Each stand of a roller conveyor has two upright legs of 50 mm square tube, their middles 600 mm apart, and this part joins them 285 mm above the floor. It is welded between the legs' inner faces, with a 4 mm thick corner rib under each end that reaches 50 mm along it. It keeps the legs parallel when cartons or people push the conveyor sideways, and somebody may step on it with 1 kN. The stand is painted and used indoors; yearly need is 280.

Between faces 550 mm apart, the simplest member is a straight tube with two square saw cuts. I choose 40 × 40 × 3 mm S235. It is 10 mm narrower than the legs, which leaves 5 mm on either side of it for the weld. Those 5 mm lie on the leg's rounded corner, of 6 mm radius, which has dropped 1.5 mm at the toe of a 3 mm fillet, so the side welds must fill that hollow too.

A person's 1 kN in the middle gives 1,000 × 550 / 4 = 137,500 N mm. On about 4,170 mm³, with the vent hole taken off, that is 33 MPa, so the ribs are there to stiffen the corners and not to save the tube.

Both ends are closed by the welds. A 6 mm hole in the middle of the underside lets the hot air escape, which would otherwise blow through the last of the weld. On the underside it collects no dirt and can drain.

CAD program (CadQuery, mm):

```python
"""Stand stretcher, along x. The origin is the tube's middle, which stands 285 mm above the floor."""

import cadquery as cq

TIE_VENT = 6
CONVEYOR_LEG_X = 300
LEG_W = 50
STRETCHER_W, STRETCHER_H, STRETCHER_WALL = 40, 40, 3


def hollow_section(w, h, wall, length):
    outer = cq.Workplane("XY").box(length, w, h).edges("|X").fillet(2 * wall)
    inner = cq.Workplane("XY").box(length, w - 2 * wall, h - 2 * wall).edges("|X").fillet(wall)
    return outer.cut(inner)


tube = hollow_section(STRETCHER_W, STRETCHER_H, STRETCHER_WALL, 2 * (CONVEYOR_LEG_X - LEG_W / 2))

vent = (
    cq.Workplane("XY", origin=(0, 0, -STRETCHER_H / 2))
    .circle(TIE_VENT / 2)
    .extrude(STRETCHER_WALL)
)

result = tube.cut(vent)
```
